- Datum: craft's centre on the floor, z up, +y to the tail. Millimetres.
- The part closes a 13.4 g toy quadcopter from below, holds its battery, stands it on the floor and guards its propellers.
- Circuit board: underside at z = 9.8; disc of 11.7 radius, flat at y = 11; four diagonal arms with 4.9 radius ends at 23. The cover above follows it.
- Motors: 6.0 cans on those ends' axes, feet at z = 2.4. Two 0.4 leads go from each foot to the board, 4.4 inboard.
- Blades: 15.6 radius, z = 17.9 to 19.5.
- Battery: 15 × 18, underside at z = 1.55; needs air.
- Screws: 1.2 × 4, heads 2.3, at 15.7 on the diagonals; tips at z = 12.6.
- Lamps: under the board, 4 outboard of each motor's axis.
- Switch: y = 8.95, 6.7 wide, 7.7 over its solder tabs, 1.4 deep, lever through the tail.
- Bumps: 2.4 N on a guard.
- Limit: 95 across.
- Yearly need: 200,000.

Guards that bend at every bump call for nylon. At 200,000 a year the whole part is one PA6 injection moulding.

- **Guards:** a 1.4 × 1.2 mm rail spans 120° on a 19.2 mm radius, 2.9 mm outside the blade tips. The craft is 85.8 mm across. Two struts see 2.4 × 7.7 / (2 × 0.43) = 21 MPa. They spring from a saddle round the arm's tip, with a window for the lamp.
- **Motor cages:** four legs on a 6.2 mm bore, with a ledge 0.1 mm under the can and a pip as foot. The wider inboard leg has a funnelled groove for the leads.
- **Battery box:** 15.4 × 18.6 mm inside, 0.6 mm walls, four vent slots. Other walls are mostly 0.9 mm.
- **Screw wells:** heads seat at z = 8.6, which puts the tips at 12.6.
- **Mould:** the parting steps up through the guards. Window edges lean 3°, so core and cavity shut on each other without slides.

The model, in FreeCAD:

```python
"""Lower shell."""

import math
import FreeCAD as App
import Part
from FreeCAD import Vector

ARM = 23  # from the middle to each shaft
ARM_ANGLES = {"rear left": 45, "rear right": 135, "front right": 225, "front left": 315}
BOARD_Z = 9.8
DOME_R, POD_R, TAIL_Y = 11.7, 4.9, 11
ROOT_AT, WAIST_AT = 11, 17.5  # where the arm's two widths are taken
ROOT_HALF, WAIST_HALF = 3.7, 3.1
ARM_START, NECK_R, BLEND_R = 6, 3, 1
SCREW_AT, SCREW_HOLE = 15.7, 1.5
WALL, BOX_WALL, FLOOR_WALL = 0.9, 0.6, 0.8  # of the nylon lower shell, its battery box and its cages' floors
DRAFT = 1
SHUT_OFF = 3  # the draft of the windows' edges, where a mould's core shuts on its cavity
SEAM = (POD_R, ROOT_HALF, WAIST_HALF)
LOWER_ARM = [(BOARD_Z, *SEAM), (9, 4.75, 3.6, 3), (8.1, 4.5, 3.3, 2.8), (7.3, 4.25, 2.9, 2.45), (6.75, 4, 2.4, 2), (6.5, 3.85, 1.9, 1.65)]
LOWER_ARM_ROOM = [(BOARD_Z, 3.95, 2.75, 2.15), (9, 3.8, 2.65, 2.05), (8.3, 3.6, 2.4, 1.85), (7.8, 3.45, 2.1, 1.65), (7.45, 3.35, 1.6, 1.25)]
BELLY_RIM, BELLY_LOW, BELLY_EDGE = (11.4, 7.9), 4.8, 0.6
BOX_W, BOX_L, BOX_Z, BOX_CORNER, BOX_EDGE = 16.6, 19.8, 0.9, 1, 0.4
BAY_Z = BOX_Z + BOX_WALL
BAY_MOUTH_Z, BAY_MOUTH_H, BAY_MOUTH_ANGLE = 7.2, 1.2, 18  # leads the cell in
VENT_R, VENT_W, VENT_ARC = 6.2, 2.1, 44
CAGE_Z, CAGE_BORE, LEG_W, LEG_EDGE = 0.9, 6.2, 1.8, 0.3
CAGE_R, LEDGE_W, LEDGE_PLAY = 3.8, 0.5, 0.1
LEG_LAND_W, CAGE_FLATS = 1.4, 16  # the strip of each narrow leg that steadies the can, and the flats that close the windows in the mould
DUCT_W, DUCT_OUT, DUCT_BLEND = 2.9, 4.5, 0.9  # the inboard leg, which takes the motor's leads
DUCT_ROOM_W, DUCT_ROOM_OUT, FUNNEL_Z, FUNNEL_H, FUNNEL_ANGLE = 1.7, 3.9, 6.6, 1.2, 28  # its groove, and the funnel that gathers the leads
PIP_D, DIMPLE_D, DIMPLE_AT = 1.6, 1.2, 2.5
WELL_D, WELL_TOP, WELL_BOSS_D = 2.6, 8.6, 4.3
SWITCH_WINDOW_W, SWITCH_WINDOW_Z = 7.2, 8.1
FIT, LEAD_IN = 0.15, 0.2  # play beside a moulded face, and the chamfer that leads into it
PLAY = 0.05  # small drafts and overlaps
RAIL_R, RAIL_Z, RAIL_W, RAIL_H, RAIL_ARC, RAIL_EDGE = 19.2, 19.3, 1.4, 1.2, 120, 0.4
STRUT_ANGLE, STRUT_T, STRUT_EDGE, ROOT_BLEND = 20, 1.1, 0.25, 0.4
STRUT_TOP = [(5.4, 12), (9.5, 12.4), (13.1, 12), (16.2, 14.9), (18.7, 19.2)]  # radius, z: root, crown, elbow, bow, rail
STRUT_BOTTOM = [(5.4, 10.35), (9.6, 10.8), (13.6, 9.9), (17.2, 14), (19.7, 19.2)]
GUSSET, GUSSET_T = [(4.3, 7.6), (6.1, 9.5), (8.3, 11.1)], 1  # foot, hollow and toe: each strut runs on down the saddle, beside the lamp's window
PAD_ANGLES, PAD_D, PAD_H = (-47, -20, 20, 47), 1.1, 0.06  # small round pads on the rail
SADDLE_ARC, SADDLE_Z, SADDLE_KNEE, SADDLE_WAIST, SADDLE_TOP, SADDLE_FOOT_R, SADDLE_R = 94, 7.2, 9.5, 11.2, 12.6, 4, 5.95
WINDOW_W, WINDOW_Z, WINDOW_CORNER = 2.6, 8.2, 0.5
MOTOR_D = 6
MOTOR_Z = 2.4
SWITCH_L = 2.6
SWITCH_Y = 8.95
TAB_RELIEF_W, TAB_RELIEF_H, TAB_RELIEF_Y = 8.6, 0.45, 10.5  # room in the tail wall for the switch's solder tabs and their lands
X_AXIS, Z_AXIS = Vector(1, 0, 0), Vector(0, 0, 1)
ARMS = [App.Placement(Vector(), App.Rotation(Z_AXIS, angle)) for angle in ARM_ANGLES.values()]
PODS = [arm * App.Placement(Vector(ARM, 0, 0), App.Rotation()) for arm in ARMS]
SCREWS = [arm * App.Placement(Vector(SCREW_AT, 0, 0), App.Rotation()) for arm in ARMS]


def placed(shape, places):
    return [shape.transformed(place.toMatrix()) for place in places]


def joined(body, *additions):
    """The body with each shape, or list of shapes, fused to it in turn."""
    for addition in additions:
        body = body.fuse(addition).removeSplitter()
    return body


def edges_at(shape, z):
    return [edge for edge in shape.Edges if abs(edge.CenterOfMass.z - z) < 0.001]


def creases(body, parts):
    """The edges of a fused body along which two of its parts meet."""
    found = []
    for edge in body.Edges:
        if edge.Degenerated:
            continue
        middle = Part.Vertex(edge.valueAt((edge.FirstParameter + edge.LastParameter) / 2))
        if sum(part.distToShape(middle)[0] < 0.001 for part in parts) > 1:
            found.append(edge)
    return found


def lines(*points):
    return list(zip(points, points[1:]))


def left_of(side, point):
    """How far a point lies to the left of a line or an arc, and the direction of that distance."""
    start, end = side[0], side[-1]
    if len(side) == 2:
        way = Vector(start.y - end.y, end.x - start.x, 0).normalize()
        return way.dot(point - start), way
    circle = Part.Circle(*side)
    turn = math.copysign(1, (side[1] - start).cross(end - side[1]).z)
    out = point - circle.Center
    distance = turn * (circle.Radius - out.Length)
    return distance, out.normalize() * -turn


def outline(sides, rounds=None):
    """A closed wire in XY of lines (two points) and arcs (three); rounds gives the radius of the corner where a side starts."""
    sides = [[Vector(*point) for point in side] for side in sides]
    corners = {}
    for number, radius in (rounds or {}).items():
        before, after = sides[number - 1], sides[number]
        corner = after[0]
        a, b = left_of(before, corner)[1], left_of(after, corner)[1]
        reach = math.copysign(radius, a.cross(b).z)
        centre = corner + (a + b) * (reach / (1 + a.dot(b)))
        for _ in range(20):  # closes in on the centre that is as far from both sides
            (from_a, a), (from_b, b) = left_of(before, centre), left_of(after, centre)
            u, v, across = reach - from_a, reach - from_b, a.cross(b).z
            centre = centre + Vector((u * b.y - v * a.y) / across, (v * a.x - u * b.x) / across, 0)
        before[-1], after[0] = centre - a * reach, centre - b * reach
        corners[number] = Part.Arc(before[-1], centre - (a + b).normalize() * reach, after[0])
    edges = []
    for number, side in enumerate(sides):
        if number in corners:
            edges.append(corners[number].toShape())
        edges.append((Part.LineSegment(*side) if len(side) == 2 else Part.Arc(*side)).toShape())
    return Part.Wire(edges)


def rectangle(x, y, corner=0, grow=0):
    (x0, x1), (y0, y1) = (x[0] - grow, x[1] + grow), (y[0] - grow, y[1] + grow)
    rounds = {number: corner + grow for number in range(4)} if corner else None
    return outline(lines((x0, y0), (x1, y0), (x1, y1), (x0, y1), (x0, y0)), rounds)


def plate(wire, thickness):
    """A profile of x and z, with its thickness to both sides of the XZ plane."""
    body = Part.Face(wire).extrude(Vector(0, 0, thickness))
    return body.translated(Vector(0, 0, -thickness / 2)).rotated(Vector(), X_AXIS, 90)


def turned(wire, arc=360):
    """A profile of radius and z, revolved to both sides of the x axis."""
    section = Part.Face(wire.rotated(Vector(), X_AXIS, 90))
    return section.revolve(Vector(), Z_AXIS, arc).rotated(Vector(), Z_AXIS, -arc / 2)


def arm_outline(z, pod_r, root_half, waist_half):
    """One level of an arm along x: a tapered bar that flows into the round pod."""
    taper = (waist_half - root_half) / (WAIST_AT - ROOT_AT)
    start, end = (root_half + taper * (x - ROOT_AT) for x in (ARM_START, ARM))
    back = (end * taper + math.sqrt(pod_r**2 * (1 + taper**2) - end**2)) / (1 + taper**2)
    neck_x, neck_y = ARM - back, end - taper * back  # where the bar meets the pod
    sides = [
        ((ARM_START, -start), (neck_x, -neck_y)),
        ((neck_x, -neck_y), (ARM + pod_r, 0), (neck_x, neck_y)),
        ((neck_x, neck_y), (ARM_START, start)),
        ((ARM_START, start), (ARM_START, -start)),
    ]
    return outline(sides, {1: NECK_R, 2: NECK_R}).translated(Vector(0, 0, z))


def four_arms(rows):
    arm = Part.makeLoft([arm_outline(*row) for row in rows], True, False, False, 8)
    return placed(arm, ARMS)


def dome(seam_z, rim, crown_z, edge, inset=0):
    """A short upright rim with a spherical crown hanging below it; with inset, the room inside it."""
    inward = math.copysign(inset, seam_z - crown_z)
    corner = (rim[0] - inset, rim[1] + inward * 0.7)
    crown = (0, crown_z + inward)
    half = math.atan2(corner[1] - crown[1], corner[0])  # half the angle of the crown's arc
    radius = corner[0] / math.sin(2 * half)
    middle = (radius * math.sin(half), crown[1] + radius * (1 - math.cos(half)))
    sides = [(crown, middle, corner)] + lines(corner, (DOME_R - inset, seam_z), (0, seam_z), crown)
    return turned(outline(sides, {1: max(edge - inset / 2, 0.3)}))


def half_body(rows, rim, crown_z, edge):
    """A dome with four arms that blend into it."""
    seam_z = rows[0][0]
    middle, arms = dome(seam_z, rim, crown_z, edge), four_arms(rows)
    body = joined(middle, arms)
    return body.makeFillet(BLEND_R, creases(body, [middle, *arms]))


def drafted_block(x, y, z, draft=DRAFT, corner=0):
    """A block that has its full size at the first z and narrows toward the second."""
    grow = -abs(z[1] - z[0]) * math.tan(math.radians(draft))
    first = rectangle(x, y, corner).translated(Vector(0, 0, z[0]))
    last = rectangle(x, y, corner, grow).translated(Vector(0, 0, z[1]))
    return Part.makeLoft([first, last], True, True)


def tail_trim(z, y):
    """What is taken off the dome behind y, to give the flat tail with its draft."""
    return drafted_block((-5, 5), (y, y + 2), (z, z - 8), -DRAFT)


def cage_cross(z, grow=0):
    leg, reach = LEG_W / 2 + grow, CAGE_R + grow
    duct, out = DUCT_W / 2 + grow, DUCT_OUT + grow
    points = [
        (reach, -leg), (reach, leg), (leg, leg),
        (leg, reach), (-leg, reach), (-leg, duct),
        (-out, duct), (-out, -duct), (-leg, -duct),
        (-leg, -reach), (leg, -reach), (leg, -leg),
    ]
    rounds = {number: 0.45 - grow if number % 3 == 2 else 0.45 + grow for number in range(12)}
    return outline(lines(*points, points[0]), rounds).translated(Vector(0, 0, z))


def cage():
    """Four legs on a cross with a pip for a foot; the wide leg is the inboard one."""
    top = LOWER_ARM[-3][0]
    grow = (top - CAGE_Z) * math.tan(math.radians(DRAFT))
    legs = Part.makeLoft([cage_cross(CAGE_Z), cage_cross(top, grow)], True, True)
    legs = legs.makeFillet(LEG_EDGE, edges_at(legs, CAGE_Z))
    pip = Part.makeCone(PIP_D / 2 - CAGE_Z * math.tan(math.radians(3 * DRAFT)), PIP_D / 2, CAGE_Z)
    pip = pip.makeFillet(0.5, edges_at(pip, 0))
    # the inboard leg blends into the arm
    arm_z = LOWER_ARM[-1][0]
    start = Vector(-DUCT_OUT, arm_z - DUCT_BLEND - FIT, 0)
    end = Vector(-DUCT_OUT - DUCT_BLEND - FIT, arm_z + PLAY, 0)
    chord, radius = end - start, DUCT_BLEND + 2 * FIT
    sagitta = radius - math.sqrt(radius**2 - (chord.Length / 2) ** 2)
    middle = (start + end) * 0.5 + Vector(chord.y, -chord.x, 0).normalize() * sagitta
    sides = [(start, middle, end)] + lines(end, (start.x, end.y), start)
    blend = plate(outline(sides), DUCT_W - 4 * LEAD_IN)
    dimple = Part.makeCone(DIMPLE_D / 2, DIMPLE_D / 2 - 0.1, 0.15, Vector(-DIMPLE_AT, 0, CAGE_Z))
    return joined(legs, pip, blend).cut(dimple)


def guard():
    """An arc rail on two cranked struts, from a saddle that grows out of the pod's tip and pilots the board. The motor's axis is z."""
    inner, heel = POD_R + FIT, (MOTOR_D / 2 + LEDGE_W, BOARD_Z)

    sides = [
        STRUT_TOP[:3],
        STRUT_TOP[2:],
        (STRUT_TOP[-1], STRUT_BOTTOM[-1]),
        STRUT_BOTTOM[:1:-1],
        STRUT_BOTTOM[2::-1],
        (STRUT_BOTTOM[0], STRUT_TOP[0]),
    ]
    strut = plate(outline(sides, {1: 0.6, 4: 0.6}), STRUT_T)
    strut = strut.makeFillet(STRUT_EDGE, [edge for edge in strut.Edges if type(edge.Curve) == Part.Circle])

    foot, _, toe = GUSSET
    sides = [GUSSET] + lines(toe, (inner + 2 * FIT, toe[1]), (inner + 2 * FIT, SADDLE_KNEE), (foot[0], SADDLE_KNEE), foot)
    gusset = plate(outline(sides), GUSSET_T)
    gusset = gusset.makeFillet(STRUT_EDGE, [edge for edge in gusset.Edges if type(edge.Curve) == Part.Circle])

    section = rectangle(
        (RAIL_R - RAIL_W / 2, RAIL_R + RAIL_W / 2), (RAIL_Z - RAIL_H / 2, RAIL_Z + RAIL_H / 2), RAIL_EDGE
    )
    rail = turned(section, RAIL_ARC)
    ends = sorted(rail.Faces, key=lambda face: face.CenterOfMass.x)[:2]
    rail = rail.makeFillet(0.3, [edge for end in ends for edge in end.Edges])
    pad = Part.makeCylinder(PAD_D / 2, RAIL_H / 2 + PAD_H, Vector(RAIL_R, 0, RAIL_Z))
    rail = joined(rail, [pad.rotated(Vector(), Z_AXIS, angle) for angle in PAD_ANGLES])

    knee, brim = (SADDLE_R - 2 * PLAY, SADDLE_KNEE), (SADDLE_R - 2 * PLAY, SADDLE_TOP)
    lip, seat = Vector(inner + PLAY, SADDLE_TOP, 0), Vector(inner, BOARD_Z, 0)
    lead_in = (lip + Vector(2 * FIT, 0, 0), lip + (seat - lip).normalize() * (2 * FIT))  # leads the board in
    sides = [(knee, (SADDLE_R, SADDLE_WAIST), brim)]
    sides += lines(brim, *lead_in, seat, heel, (heel[0], SADDLE_Z), (SADDLE_FOOT_R, SADDLE_Z), knee)
    saddle = turned(outline(sides, {0: 1, 4: FIT - PLAY}), SADDLE_ARC)

    struts = [strut.rotated(Vector(), Z_AXIS, angle) for angle in (-STRUT_ANGLE, STRUT_ANGLE)]
    gussets = [gusset.rotated(Vector(), Z_AXIS, angle) for angle in (-STRUT_ANGLE, STRUT_ANGLE)]
    body = joined(saddle, struts)
    body = body.makeFillet(ROOT_BLEND, creases(body, [saddle, *struts]))
    return joined(body, gussets, rail)


def lamp_window(reach):
    """The opening under the pod's tip, from the motor's axis out to reach."""
    window = Part.makeBox(reach, WINDOW_W, BOARD_Z - WINDOW_Z, Vector(0, -WINDOW_W / 2, WINDOW_Z))
    corners = [edge for edge in edges_at(window, WINDOW_Z) if abs(edge.CenterOfMass.x - reach / 2) < 0.001]
    return window.makeFillet(WINDOW_CORNER, corners)


def vent():
    """A slot along an arc about the middle, on the x axis."""
    half = math.radians(VENT_ARC / 2)
    c, s = math.cos(half), math.sin(half)
    near, far = VENT_R - VENT_W / 2, VENT_R + VENT_W / 2
    tip = (VENT_R * c - VENT_W / 2 * s, VENT_R * s + VENT_W / 2 * c)
    sides = [
        ((far * c, -far * s), (far, 0), (far * c, far * s)),
        ((far * c, far * s), tip, (near * c, near * s)),
        ((near * c, near * s), (near, 0), (near * c, -near * s)),
        ((near * c, -near * s), (tip[0], -tip[1]), (far * c, -far * s)),
    ]
    slot = Part.Face(outline(sides)).extrude(Vector(0, 0, BOX_WALL + PLAY))
    return slot.translated(Vector(0, 0, BOX_Z))


def lower_outside():
    """Belly, arms, cages, guards and battery box with their vents, lamp windows and screw wells, as one solid."""
    legs, bumper, window = cage(), guard(), lamp_window(SADDLE_R + PLAY)
    box = drafted_block((-BOX_W / 2, BOX_W / 2), (-BOX_L / 2, BOX_L / 2), (BOX_Z, BOARD_Z), -DRAFT, BOX_CORNER)
    box = box.makeFillet(BOX_EDGE, edges_at(box, BOX_Z))
    body = half_body(LOWER_ARM, BELLY_RIM, BELLY_LOW, BELLY_EDGE)
    body = body.cut(tail_trim(BOARD_Z, TAIL_Y))
    body = joined(body, box, placed(legs, PODS), placed(bumper, PODS))
    body = body.cut(placed(window, PODS))
    slot = vent()
    body = body.cut([slot.rotated(Vector(), Z_AXIS, angle) for angle in range(0, 360, 90)])
    well = Part.makeCone(WELL_D / 2 + PLAY, WELL_D / 2, WELL_TOP - BELLY_LOW, Vector(0, 0, BELLY_LOW))
    return body.cut(placed(well, SCREWS))


def motor_seat():
    """The room for a motor and its leads, about the motor's axis."""
    floor, ledge = CAGE_Z + FLOOR_WALL, MOTOR_Z - LEDGE_PLAY
    # the lamp's window, as far out as its sill
    lamp = drafted_block((-POD_R, POD_R), (-POD_R, POD_R), (BOARD_Z, WINDOW_Z), SHUT_OFF)
    lamp = lamp.common(lamp_window(SADDLE_R))
    # the windows' edges lean outward beside the legs' lands
    levels = []
    for z in (ledge, LOWER_ARM_ROOM[2][0]):
        flat = CAGE_BORE / 2 + (z - ledge) * math.tan(math.radians(SHUT_OFF))
        corner = flat / math.cos(math.pi / CAGE_FLATS)
        angles = [(2 * number + 1) * math.pi / CAGE_FLATS for number in range(CAGE_FLATS)]
        points = [Vector(corner * math.cos(angle), corner * math.sin(angle), z) for angle in angles]
        levels.append(Part.makePolygon(points + points[:1]))
    seat = Part.makeLoft(levels, True, True)
    land = Part.makeBox(2 * CAGE_R, LEG_LAND_W, BOARD_Z - ledge, Vector(-CAGE_R, -LEG_LAND_W / 2, ledge))
    for angle in (0, 90):
        seat = seat.cut(land.rotated(Vector(), Z_AXIS, angle))
    can = Part.makeCone(CAGE_BORE / 2, CAGE_BORE / 2 + 0.07, BOARD_Z - ledge, Vector(0, 0, ledge))  # seat of the 6 mm can
    lead_in = Part.makeCone(
        CAGE_BORE / 2 - LEAD_IN, CAGE_BORE / 2 + LEAD_IN, 4 * LEAD_IN, Vector(0, 0, LOWER_ARM_ROOM[-1][0] - 4 * LEAD_IN)
    )
    # room for the leads under the ledge
    under = Part.makeCone(CAGE_BORE / 2 - LEDGE_W - FIT, CAGE_BORE / 2 - LEDGE_W, ledge - floor, Vector(0, 0, floor))
    ducts = [
        drafted_block((-DUCT_ROOM_OUT, 0), (-DUCT_ROOM_W / 2, DUCT_ROOM_W / 2), (z, z + height), -angle)
        for z, height, angle in ((floor, BOARD_Z - floor, DRAFT), (FUNNEL_Z, FUNNEL_H, FUNNEL_ANGLE))
    ]
    return joined(seat, can, lead_in, under, *ducts, lamp)


def battery_bay():
    x = (BOX_WALL - BOX_W / 2, BOX_W / 2 - BOX_WALL)
    y = (BOX_WALL - BOX_L / 2, BOX_L / 2 - BOX_WALL)
    corner = BOX_CORNER - BOX_WALL
    bay = drafted_block(x, y, (BAY_Z, BOARD_Z), -DRAFT, corner)
    bay = bay.makeFillet(BOX_WALL / 3, edges_at(bay, BAY_Z))
    mouth = drafted_block(x, y, (BAY_MOUTH_Z, BAY_MOUTH_Z + BAY_MOUTH_H), -BAY_MOUTH_ANGLE, corner)
    top = max(mouth.Faces, key=lambda face: face.CenterOfMass.z)
    return joined(bay, mouth, top.extrude(Vector(0, 0, BOARD_Z - BAY_MOUTH_Z - BAY_MOUTH_H)))


def lower_room():
    """All that is hollow in the lower shell, open toward the board."""
    arms, seat, bay = four_arms(LOWER_ARM_ROOM), motor_seat(), battery_bay()
    switch_window = drafted_block(
        (-SWITCH_WINDOW_W / 2, SWITCH_WINDOW_W / 2), (SWITCH_Y - SWITCH_L, TAIL_Y + 1), (BOARD_Z, SWITCH_WINDOW_Z), SHUT_OFF
    )
    tab_relief = drafted_block(
        (-TAB_RELIEF_W / 2, TAB_RELIEF_W / 2), (SWITCH_Y - SWITCH_L, TAB_RELIEF_Y), (BOARD_Z, BOARD_Z - TAB_RELIEF_H)
    )
    room = dome(BOARD_Z, BELLY_RIM, BELLY_LOW, BELLY_EDGE, WALL)
    room = room.cut(tail_trim(BOARD_Z, TAIL_Y - WALL))
    room = joined(room, bay, switch_window, tab_relief, arms, placed(seat, PODS))
    # the wells' bosses bear on the board
    height = BOARD_Z - BELLY_LOW
    boss = Part.makeCone(WELL_BOSS_D / 2 + 0.1, WELL_BOSS_D / 2, height, Vector(0, 0, BELLY_LOW))
    web = Part.makeBox(WELL_D, 2 * ROOT_HALF, height, Vector(-WELL_D / 2, -ROOT_HALF, BELLY_LOW))  # web to the arm's walls
    hole = Part.makeCylinder(SCREW_HOLE / 2, BOARD_Z - WELL_TOP, Vector(0, 0, WELL_TOP))
    room = room.cut(placed(boss, SCREWS)).cut(placed(web, SCREWS))
    return joined(room, placed(hole, SCREWS))


result = lower_outside().cut(lower_room()).removeSplitter()
Part.show(result)
```
